- Where: in the welded lifting frame of a robot. It ties the two side beams together and steadies the foot of the mast.
- Datum: the mast's axis, at the middle of this part.
- Side beams: steel tubes 60 mm high and 30 mm wide, parallel to the mast, with inner faces 165 mm to each side.
- Mast: steel tube, 50 mm in diameter. It starts 25 mm below this part's middle and runs on upward. A second tie holds it 115 mm further up.
- Load: the mast pushes up or down, square to the frame's plane, with up to 5 kN.
- All joints are welded, then painted.
- Quantity: 40 a year.

The mast must be held all round, so I let it pass through a rectangular tube and weld it on both faces. The same 60 × 30 × 3 mm S355 tube as the beams gives flush faces. It is sawn square at 330 mm to fit between them.

The hole is 50.3 mm, which lets the mast slide in for welding. It takes nearly all of the two 60 mm walls, so I count only the two 30 mm ones. As a simple beam the load gives 5,000 × 0.33 / 4 = 412 Nm. With the walls' middles 57 mm apart, each carries 7.2 kN on 90 mm², or 80 MPa. S355 yields at more than four times that.

A solid bar would be much heavier and no easier to weld. This piece needs two saw cuts, the mast's hole and a vent.

The beams close its ends and the mast's welds close the hole, so without a vent the heated air inside would blow through the last weld. The vent is a 4 mm hole in the lower 30 mm wall, midway across it and 40 mm from one end. Bending there is a quarter of that at the mast, so the wall can spare it. The 2 mm gaps above and below the mast let it serve both halves.

CAD program (CadQuery, mm):

```python
"""Cross member."""

import cadquery as cq

BEAM_H = 60
BEAM_W = 30
BEAM_WALL = 3
BEAM_Y = 180
MAST_D = 50

half = BEAM_Y - BEAM_W / 2

bore = (
    cq.Workplane("XY")
    .box(2 * half, BEAM_W - 2 * BEAM_WALL, BEAM_H - 2 * BEAM_WALL)
    .edges("|X")
    .fillet(0.5 * BEAM_WALL)
)
mast = (
    cq.Workplane("XZ", origin=(0, BEAM_W / 2, 0))
    .circle((MAST_D + 0.3) / 2)
    .extrude(BEAM_W)
)
# vent for welding
vent = (
    cq.Workplane("XY", origin=(half - 40, 0, -BEAM_H / 2))
    .circle(4 / 2)
    .extrude(BEAM_WALL)
)

member = (
    cq.Workplane("XY")
    .box(2 * half, BEAM_W, BEAM_H)
    .edges("|X")
    .fillet(1.5 * BEAM_WALL)
    .cut(bore)
    .cut(mast)
    .cut(vent)
)

result = member
```
